Design the right-hand finger of a handheld gripper, which picks up objects of up to 2 kg between two rubber-faced tips.

Datum: the front face of its metal holder, on the cross screw's height; x is negative forward, y positive outward, z up. The holder offers a tongue 11 mm long, from y = -7 to 0 and z = -5 to 9, with an M3 thread across it at x = -4, z = 0. The holder's face is about 20 wide and 38 high.

The rubber tip pad is 18 mm long and 1.5 thick, and its gripping face must lie at y = -19, between 53 and 71 mm ahead of the datum. A second 1.5 mm pad lines the inner side behind it. A hard squeeze puts 50 N on the tip pad; the payload adds 10 N downward. Sites replace worn fingers with one key, and there must be no play. Quantity: 250 a year, with no money for moulds.

With moulds ruled out, I sinter it from PA12, lying on its side so that the layers run along the finger and the squeeze doesn't peel them apart.

It is 72 mm long, and tapers from 56 mm high at the root to 7 mm at the tip, as the bending moment falls. The inner face slants from y = -10 to -18, which brings the pad to its plane. Both pads sit 0.5 mm deep, so their edges are located for bonding.

A printed socket can't be exact enough to be free of play. I leave 0.3 mm on three sides of the tongue and add four small ribs there, which the metal tongue shaves to fit. A 0.6 mm lead-in starts it. The ribs are 0.5 mm high, which is 0.2 mm into the tongue's room. At 0.3 mm they would only just touch the tongue and leave it nothing to shave, and the finger could have play of the 0.2 mm or so by which sintered faces scatter. One M3 screw enters from the outside, with its head in a counterbore.

A tapered core and a scooped outer side take out mass. Two pockets at the root open into the core and let the loose powder out.

CAD program (CadQuery, mm):

```python
"""Right finger."""

import math
import cadquery as cq

GAP = 0.3  # between printed pieces that nest
LEAD_IN = 0.3
SIDES = (-1, 1)
CLEAR = {2: 2.4, 2.5: 2.9, 3: 3.4, 4: 4.5}
COUNTERBORE = {2: 4.2, 2.5: 5, 3: 6}
JAW_STROKE = 44
JAW_SHUT = 4  # as drawn, each jaw stands this far in from fully open
MGN7_WIDTH = 17
UPPER_Z = 10.5
JAW_Y = 59  # as drawn, from the gripper's middle plane to this finger's y = 0
HOLDER_W = 20
HOLDER_H = 2 * UPPER_Z + MGN7_WIDTH
TONGUE_Y = (-7, 0)
TONGUE_Z = (-5, 9)
TONGUE_L = 11
CROSS_SCREW_X = 4  # ahead of the holder
FINGER_L = 72
PAD_L = 18
PAD_T = 1.5
PAD_SUNK = 0.5
PAD_Y = JAW_STROKE - JAW_SHUT - JAW_Y  # the gripping face
FINGER_SIDE = [(0, 30), (-5.5, 30), (-19, 16.5), (-FINGER_L, 7), (-FINGER_L, 0), (-5, -26), (0, -26)]
TAPER_L, TIP_Y = FINGER_L - PAD_L - 2, PAD_Y + PAD_T - PAD_SUNK
TAPER = math.atan((-HOLDER_W / 2 - TIP_Y) / TAPER_L)  # of the inner face
FINGER_PLAN = [(0, -HOLDER_W / 2), (-TAPER_L, TIP_Y), (-FINGER_L, TIP_Y), (-FINGER_L, -14), (-19, 3.5), (-5, 10), (0, 10)]
SCOOP_SIDE = [(-8, 23), (-18, 13), (-64, 5), (-64, -0.5), (-8, -22)]
SCOOP_PLAN = [(-8, 12), (-8, 3), (-14, 2), (-64, -13), (-64, 12)]
PAD_SIDE = [(1 - FINGER_L, 6), (1 - FINGER_L, 0.6), (1 + PAD_L - FINGER_L, -6.4), (1 + PAD_L - FINGER_L, 9.3)]
INNER_PAD_SIDE = [(-51.5, 9.5), (-51.5, -7), (-9, -23), (-9, 17)]  # along the inner face
CROSS_SEAT_Y = 8
RIB_W, RIB_X, RIB_Z = 2.5, -1.5, (-3.5, 7.5)  # in the socket
RIB_BITE = 0.2  # the ribs stand this far into the tongue's room
ROOT_POCKET_Z = ((-18.5, -7.5), (11.5, 18.5))  # these pockets open into the core, and let its powder out
ROOT_POCKET_PLAN = [(0, -8), (0, 8), (-5.5, 8), (-5.5, 1), (-11.5, 0.5), (-11.5, -9)]


def span(xs, ys, zs):
    """A box between three pairs of coordinates."""
    size = [max(p) - min(p) for p in (xs, ys, zs)]
    return cq.Workplane("XY", origin=(min(xs), min(ys), min(zs))).box(*size, centered=False)


scoop_side = cq.Sketch().polygon(SCOOP_SIDE + SCOOP_SIDE[:1]).vertices().fillet(2)
scoop = (
    cq.Workplane("XZ")
    .placeSketch(scoop_side)
    .extrude(HOLDER_W, both=True)
    .intersect(cq.Workplane("XY").polyline(SCOOP_PLAN).close().extrude(HOLDER_H, both=True))
)

finger_side = cq.Sketch().polygon(FINGER_SIDE + FINGER_SIDE[:1]).vertices("not >X").fillet(1.5)
finger = (
    cq.Workplane("XZ")
    .placeSketch(finger_side)
    .extrude(HOLDER_W, both=True)
    .intersect(cq.Workplane("XY").polyline(FINGER_PLAN).close().extrude(HOLDER_H, both=True))
    .cut(scoop)
)

# the socket, with a lead-in around its mouth
finger = finger.cut(
    span((-TONGUE_L - GAP, 0), (TONGUE_Y[0] - GAP, TONGUE_Y[1]), (TONGUE_Z[0] - GAP, TONGUE_Z[1] + GAP))
)
mouth = cq.selectors.BoxSelector(
    (-0.1, TONGUE_Y[0] - 1, TONGUE_Z[0] - 1), (0.1, TONGUE_Y[1] + 1, TONGUE_Z[1] + 1), boundingbox=True
)
finger = finger.edges(mouth).chamfer(2 * LEAD_IN)

for s, rib, end in zip(SIDES, RIB_Z, TONGUE_Z):  # crush ribs, which the tongue shaves to a fit without play
    finger = finger.union(
        span((-TONGUE_L, RIB_X), (TONGUE_Y[0] - GAP, TONGUE_Y[0] + RIB_BITE), (rib - RIB_W / 2, rib + RIB_W / 2))
    ).union(
        span((-TONGUE_L, RIB_X), [(sum(TONGUE_Y) + t * RIB_W) / 2 for t in SIDES], (end - s * RIB_BITE, end + s * GAP))
    )

# the core
core = (
    cq.Workplane("YZ", origin=(-TONGUE_L, 0, 0))
    .moveTo(-4.7, -2)
    .rect(9.4, 36)
    .workplane(offset=TONGUE_L - 52)
    .moveTo(-13.7, 2)
    .rect(3.6, 12)
    .loft()
)
finger = finger.cut(core)

for low, high in ROOT_POCKET_Z:
    finger = finger.cut(
        cq.Workplane("XY", origin=(0, 0, low)).polyline(ROOT_POCKET_PLAN).close().extrude(high - low)
    )

# the inner pad's seat, with x toward the root and y upright
on_taper = cq.Plane(
    origin=(0, -HOLDER_W / 2, 0),
    xDir=(math.cos(TAPER), math.sin(TAPER), 0),
    normal=(math.sin(TAPER), -math.cos(TAPER), 0),
)
for plane, depth, outline in (("XZ", -PAD_Y - PAD_T, PAD_SIDE), (on_taper, -PAD_SUNK, INNER_PAD_SIDE)):
    finger = finger.cut(
        cq.Workplane(plane).workplane(offset=depth).polyline(outline).close().offset2D(GAP / 2).extrude(PAD_T)
    )

# the cross screw
result = finger.copyWorkplane(cq.Workplane("ZX", origin=(-CROSS_SCREW_X, HOLDER_W / 2, 0))).cboreHole(
    CLEAR[3], COUNTERBORE[3], HOLDER_W / 2 - CROSS_SEAT_Y, 2 * HOLDER_W
)
```
